Petrol for a cargo drone: at least 85 l in each of two equal tanks, so 80 a year. Measure x from the tank's middle and z from the top of the middle beam below it. That beam is 25 mm wide at x = -10. Two more stand 3 mm higher: one 25 mm wide at x = -130, one 40 mm wide at x = 120. A 25 mm strap runs over the tank above each of these two. Pump and filler come in bought necks at x = -55 and x = 45, on the centre line; each has a 49.8 mm spigot under an 84 mm foot. The room is x = ±212, y = ±332 and z up to 500 mm. At x = -212 stands a heat shield that the full tank must never touch. Landings reach 4 g.

Eighty a year don't pay for a blow mould, so I have it rotationally moulded in HDPE, which bears petrol and knocks. The wall is 4 mm. Outside it measures 380 × 610 × 480 mm with 40 mm corners, and it holds 96 l.

Flat sides that size would belly out. Three hoops, 26 mm deep, run all round at 115, 225 and 335 mm height and stiffen them. I expect 3 mm of bulge when full and about 11 after years of creep. A 4 g landing adds 3 × 3 = 9 for a moment, which makes 20, all to be checked on the first tanks. The shield is 22 mm away, so only 2 mm are left. That's too little: moulding can put this side out by 1%, or 2 mm, petrol swells HDPE by up to 2%, or 4 mm here, and the grooves have 0.5 mm of play each way. So as drawn, an old full tank can touch the shield. The wall must grow to 6 mm. Hooped sides stiffen in step with their wall, so the bulge falls to 20 × 4/6 = 13 mm, and the 9 mm left cover those 6.5. The tank then weighs 3 kg more and still holds 93 l.

Over the two higher beams run grooves 3 mm deep, all round the tank. Below, they straddle the beams, so that it rests on all three and can't slide along; above, they hold the straps. Their flanks slope, which lets the tank leave the mould.

The top stays flat round two 50 mm holes, cut afterwards, onto which the necks are welded.

The model, in CadQuery:

```python
"""Fuel tank."""

import math
import cadquery as cq

RAIL_TUBE = (25, 25, 2.5)
SKID_BEAM_TUBE = (40, 50, 2.5)
TANK_BEAM_X = 450
SKID_BEAM_X = 700
TANK_X, TANK, TANK_R, TANK_WALL = 580, (380, 610, 480), 40, 4  # 96 l, on three beams
TANK_GROOVE, TANK_GROOVE_PLAY, TANK_RAMP = 3, 1, 27  # for the straps and the outer beams
TANK_RIB_ZS, TANK_RIB, TANK_RIB_W, TANK_RIB_RAMP, TANK_RIB_R = (115, 225, 335), 26, 34, 60, 8  # hoops all round
PUMP_X, FILLER_X = -55, 45  # from the tank's middle
NECK_HOLE = 50


def tan(degrees):
    return math.tan(math.radians(degrees))


def tank_groove(x, width, inset):
    """The ring that a groove takes from the tank's side."""
    floor, run = (width + TANK_GROOVE_PLAY) / 2 + inset * tan(TANK_RAMP / 2), TANK_GROOVE / tan(TANK_RAMP)
    middle = (x, 0, TANK[2] / 2)
    sections = [
        cq.Sketch()
        .rect(TANK[1] - 2 * depth, TANK[2] - 2 * depth)
        .vertices()
        .fillet(TANK_R - depth)
        .reset()
        .moved(cq.Location(cq.Vector(0, 0, along)))
        for along, depth in ((-floor - run, inset), (-floor, inset + TANK_GROOVE), (floor, inset + TANK_GROOVE), (floor + run, inset))
    ]
    core = cq.Workplane("YZ", origin=middle).placeSketch(*sections).loft(ruled=True)
    return cq.Workplane("XY", origin=middle).box(2 * (floor + run), 2 * TANK[1], 2 * TANK[2]).cut(core)


def tank_section(width, inset):
    """An upright cut through the tank and its hoop ribs."""
    edge, half = width / 2, TANK_RIB_W / 2
    ramp = TANK_RIB / tan(TANK_RIB_RAMP)
    right = [(edge, 0)]
    for z in TANK_RIB_ZS:
        right += [
            (edge, z - half - ramp),
            (edge - TANK_RIB, z - half),
            (edge - TANK_RIB, z + half),
            (edge, z + half + ramp),
        ]
    right.append((edge, TANK[2]))
    left = [(-x, z) for x, z in reversed(right)]
    section = (
        cq.Sketch()
        .polygon(right + left + right[:1])
        .vertices("not (<Y or >Y)")
        .fillet(TANK_RIB_R)
        .reset()
        .vertices("<Y or >Y")
        .fillet(TANK_R)
        .reset()
    )
    if inset:
        section = section.wires().offset(-inset, mode="i").reset()
    return section


def tank_body(inset):
    x, y = (size / 2 - TANK_R for size in TANK[:2])
    across, along, round_end = (tank_section(width, inset) for width in (*TANK[:2], 3 * TANK_R))
    flank = (
        round_end.push([(1.5 * TANK_R, TANK[2] / 2)])
        .rect(2 * TANK_R, 2 * TANK[2], mode="i")
        .reset()
        .moved(cq.Location(cq.Vector(-TANK_R / 2, 0, 0)))
    )
    quarter = cq.Workplane("XZ").placeSketch(flank).revolve(90, (0, 0, 0), (0, 1, 0))

    body = cq.Workplane("XZ").placeSketch(across).extrude(y, both=True)
    body = body.union(cq.Workplane("YZ").placeSketch(along).extrude(x, both=True))
    for k, corner in enumerate(((x, y, 0), (-x, y, 0), (-x, -y, 0), (x, -y, 0))):
        body = body.union(quarter.rotate((0, 0, 0), (0, 0, 1), 90 * k).translate(corner))
    for beam, stock in ((TANK_BEAM_X, RAIL_TUBE), (SKID_BEAM_X, SKID_BEAM_TUBE)):
        body = body.cut(tank_groove(beam - TANK_X, stock[0], inset))
    return body


necks = (
    cq.Workplane("XY", origin=(0, 0, TANK[2]))
    .pushPoints([(PUMP_X, 0), (FILLER_X, 0)])
    .circle(NECK_HOLE / 2)
    .extrude(-2 * TANK_WALL)
)

result = tank_body(0).cut(tank_body(TANK_WALL)).cut(necks)
```
